A small camera drone takes in cooling air for its motor controller through an opening under its right cheek, and we need something there that keeps out grass, grit and spray. Seen from below, the opening is 50 mm long and 26 mm wide with 12 mm corners. The 1.5 mm plastic wall round it is doubly curved: it falls about 27 mm over the length, toward the tail, and rises about 14 mm over the width, away from the keel. The part sits on the wall's inner face, which is free for 12 mm round the opening. Air arrives at 18 m/s and must get through easily. We build 400 aircraft a year.

The part has to pass air and stop grass, so I use a water-repellent polyester mesh, about 60% open and 0.4 mm thick. A flat piece would wrinkle on a wall that curves both ways, so the mesh is heat-formed over a tool with the shape of the wall's inner face.

It laps the opening by 6 mm all round, which makes it 62 by 38 mm seen from below. That lap is the whole glue face and needs no frame or screws. The corners stay square: the opening's own corners are rounded, so there is simply more lap there. I leave 0.1 mm under it for glue.

The part in CadQuery (millimetres):

```python
"""Inlet screen, drawn as a closed sheet without its meshes.

It lies where it sits in the aircraft: x runs aft from the wing's leading edge, y to the right from the middle plane, z up from the rear skid.
"""

import math
import cadquery as cq

HULL = [(-446, 27, 163, 190, 217, 2.0, 2.0), (-436, 38, 150, 186, 223, 2.0, 2.0), (-418, 51, 133, 180, 229, 2.0, 2.0),
        (-392, 63, 114, 174, 232, 2.0, 2.0), (-342, 79, 85, 172, 233, 2.2, 2.1), (-276, 87, 53, 168, 233, 2.4, 2.3),
        (-200, 90, 30, 165, 233, 2.5, 2.6), (-100, 91, 15, 162, 233, 2.5, 2.9), (0, 92, 7, 160, 233, 2.5, 3.0),
        (120, 93, 3, 160, 226, 2.5, 3.0), (240, 91, 3, 162, 209, 2.6, 3.0), (320, 86, 9, 165, 199, 2.8, 3.0),
        (400, 79, 22, 167, 195, 2.8, 2.9), (480, 69, 44, 169, 194, 2.8, 2.7), (560, 57, 70, 171, 194, 2.8, 2.5),
        (650, 47, 93, 172, 193, 2.7, 2.4), (750, 38, 111, 173, 193, 2.6, 2.3), (850, 31, 126, 174, 192, 2.5, 2.3),
        (950, 28, 141, 174, 191, 2.4, 2.2), (1025, 26, 152, 174, 191, 2.3, 2.2), (1054, 20, 159, 174, 188, 2.1, 2.1),
        (1070, 8, 168, 174, 180, 2.0, 2.0)]
HULL_WALL = 1.5
SEAM_DRAFT = math.tan(math.radians(1.5))  # the halves leave their tools


def smooth(rows, x):
    """The row at x, on curves through the rows that never overshoot them."""
    k = min(max(sum(r[0] <= x for r in rows) - 1, 0), len(rows) - 2)

    def rate(i, j):
        return (rows[i + 1][j] - rows[i][j]) / (rows[i + 1][0] - rows[i][0])

    def slope(i, j):
        p, q = rate(max(i - 1, 0), j), rate(min(i, len(rows) - 2), j)
        return 2 * p * q / (p + q) if p * q > 0 else 0

    return [hermite(x, rows[k][0], rows[k][j], slope(k, j), rows[k + 1][0], rows[k + 1][j], slope(k + 1, j)) for j in range(1, len(rows[0]))]


def hermite(x, x0, a, p, x1, b, q):
    h, t = x1 - x0, (x - x0) / (x1 - x0)
    return (1 + 2 * t) * (1 - t) ** 2 * a + t * (1 - t) ** 2 * h * p + t * t * (3 - 2 * t) * b + t * t * (t - 1) * h * q


def steps(a, b, n):
    return [a + (b - a) * k / n for k in range(n + 1)]


def curve(points):
    return cq.Edge.makeSpline(points, parameters=list(range(len(points))))


def closed(outer, inner):
    """A wire of splines through each run of points, joined by straight lines."""
    return cq.Wire.assembleEdges([
        curve(outer),
        cq.Edge.makeLine(outer[-1], inner[0]),
        curve(inner),
        cq.Edge.makeLine(inner[-1], outer[0]),
    ])


def hull_skin(x, angle):
    half, keel, mid, back, above, below = smooth(HULL, x)
    c, s = math.cos(math.radians(angle)), math.sin(math.radians(angle))
    n, high = (above, back - mid) if s > 0 else (below, mid - keel)
    r = (abs(c) ** n + abs(s) ** n) ** (-1 / n)
    return cq.Vector(x, half * r * c, mid + (high - SEAM_DRAFT * half * r * abs(c)) * r * s)


def hull_normal(x, angle):
    along = hull_skin(x + 0.5, angle) - hull_skin(x - 0.5, angle)
    round_ = hull_skin(x, angle + 0.05) - hull_skin(x, angle - 0.05)
    return round_.cross(along).normalized()


def hull_point(x, angle, inset=0.0):
    """A point of the station at x, that deep under the skin. Angle 0 is the right side, 90 the back."""
    n = hull_normal(x, angle)
    return hull_skin(x, angle) - cq.Vector(0, n.y, n.z) * (inset / (n.y ** 2 + n.z ** 2))


def hull_patch(x0, x1, middle, spread, outer, inner, pitch=20):
    """A part of the fuselage's wall between two insets."""
    angles = steps(middle - spread, middle + spread, max(16, round(spread / 3)))
    stations = steps(x0, x1, max(round((x1 - x0) / pitch), 4))
    return cq.Solid.makeLoft([
        closed([hull_point(x, a, outer) for a in angles], [hull_point(x, a, inner) for a in angles[::-1]])
        for x in stations
    ])


CHIN_INLET = (-345, -295, 23, 49)  # x0, x1, y0, y1 under the right cheek: fresh air for the motor controller
SCREEN_LAP, SCREEN_BED, SCREEN_THICK, SCREEN_ANGLES = 6, HULL_WALL + 0.1, 0.4, (-60, 26)  # its screen, bonded inside; the middle and spread of its place on the hull

middle, spread = SCREEN_ANGLES
x0, x1, y0, y1 = CHIN_INLET
x0, x1, y0, y1 = x0 - SCREEN_LAP, x1 + SCREEN_LAP, y0 - SCREEN_LAP, y1 + SCREEN_LAP

outline = cq.Workplane("XY", origin=(x0, y0, -10)).box(x1 - x0, y1 - y0, 260, centered=False)

result = cq.Workplane(
    obj=hull_patch(x0 - 5, x1 + 5, middle, spread, SCREEN_BED, SCREEN_BED + SCREEN_THICK)
).intersect(outline)
```
